A single-phase motor opens its starting circuit with a spring leaf and a fixed contact. One insulating part must carry both inside the rear shield.

Datum: shaft axis and the mounting face toward the rotor; x across, y up.

- Three 8 mm bosses with M4 threads stand behind it, 43 mm from the axis at 90°, 210° and 330°.
- A 52 mm bearing passes through the middle at assembly.
- Leaf and fixed contact tag each take two 3 mm rivets, at x = -45 and x = +45, y = ±7.
- The fixed contact's tail, 4.5 mm across and 1 mm long, projects rearward at x = 42, y = 0.
- Push-on tabs at x = ±45 point up from y = 11.75. Their receptacles need room behind the tabs, and each lead must be tied down nearby.
- The leaf bends its foot with about 0.12 N·m.
- The contacts may arc, so it must not feed a flame.
- The shield's wall leaves a 60 mm radius.
- 50,000 a year.

The plate has to insulate and resist flame from an arc. I choose PBT with 30% glass, V0 grade, injection-moulded as a flat ring 2 mm thick.

- **Ring.** The 54 mm hole passes the 52 mm bearing with 1 mm a side. The outside is 112 mm, which leaves 4 mm to the shield's wall.
- **Notches.** The ring is cut away behind both tabs, from 11.75 mm above the axis. Without this, the receptacles would strike the plate as they slide on.
- **Strength.** The notches leave 15.4 mm of width. The leaf's moment gives 120 / (15.4 × 2² / 6) = 12 MPa there, which is low for this plastic.
- **Contact hole.** A 6 mm hole takes the contact's 4.5 mm tail, so the tag lies flat.
- **Lead ties.** A 5 × 2 mm slot near the rim on each side leaves a 3.5 mm bar for a cable tie. A pull on the lead then stops at the tie, before the tab.

Inner and outer rims have slight draft for release.

CAD program (FreeCAD, mm):

```python
"""Contact plate."""

import math

import FreeCAD as App
import Part
from FreeCAD import Vector

LUG_START = 90
PLATE_T, PLATE_IN, PLATE_OUT, PLATE_SCREW_R, TIE_ANGLE, TIE_BAR = 2, 27, 56, 43, 62, 3.5
CONTACT_R = 42
CONTACT_D = 6
RIVET_R = 45
RIVET_PITCH = 14
RIVET_HOLE = 3.1
FOOT_W = 9.5
TAB_ROOT = (RIVET_PITCH + FOOT_W) / 2
M4_HOLE = 4.5

BOTTOM = -PLATE_T - 1
THROUGH = PLATE_T + 2


def rivet_places(side):
    return [(side * RIVET_R, v * RIVET_PITCH / 2) for v in (-1, 1)]


def hole(x, y, radius):
    return Part.makeCylinder(radius, THROUGH, Vector(x, y, BOTTOM))


def slot(x, length, width):
    """A slot along y, centred on (x, 0)."""
    r = width / 2
    v = length / 2 - r
    a, b = Vector(x + r, -v, BOTTOM), Vector(x + r, v, BOTTOM)
    c, d = Vector(x - r, v, BOTTOM), Vector(x - r, -v, BOTTOM)
    wire = Part.Wire([
        Part.LineSegment(a, b).toShape(),
        Part.Arc(b, Vector(x, v + r, BOTTOM), c).toShape(),
        Part.LineSegment(c, d).toShape(),
        Part.Arc(d, Vector(x, -v - r, BOTTOM), a).toShape(),
    ])
    return Part.Face(wire).extrude(Vector(0, 0, THROUGH))


base = Vector(0, 0, -PLATE_T)
plate = Part.makeCone(PLATE_OUT - 0.05, PLATE_OUT, PLATE_T, base)
plate = plate.cut(Part.makeCone(PLATE_IN + 0.05, PLATE_IN, PLATE_T, base))
# the seam of the rim goes where the receptacle's room is cut away
plate = plate.rotated(Vector(0, 0, 0), Vector(0, 0, 1), 30)

# room for the receptacle on its tab
room = Part.makeBox(PLATE_IN, PLATE_OUT, THROUGH, Vector(RIVET_R - FOOT_W / 2, TAB_ROOT, BOTTOM))
upright = [e for e in room.Edges if e.BoundBox.ZLength > THROUGH / 2]
room = room.makeFillet(2, upright)
cutters = [room, room.mirror(Vector(0, 0, 0), Vector(1, 0, 0))]

# for the tie that holds its lead
tie = slot(PLATE_OUT - TIE_BAR - 1, 5, 2)
for angle in (TIE_ANGLE, 180 - TIE_ANGLE):
    cutters.append(tie.rotated(Vector(0, 0, 0), Vector(0, 0, 1), angle))

for i in range(3):
    angle = math.radians(LUG_START + i * 120)
    cutters.append(hole(PLATE_SCREW_R * math.cos(angle), PLATE_SCREW_R * math.sin(angle), M4_HOLE / 2))
for x, y in rivet_places(-1) + rivet_places(1):
    cutters.append(hole(x, y, RIVET_HOLE / 2))
cutters.append(hole(CONTACT_R, 0, CONTACT_D / 2))

result = plate.cut(cutters)
Part.show(result)
```
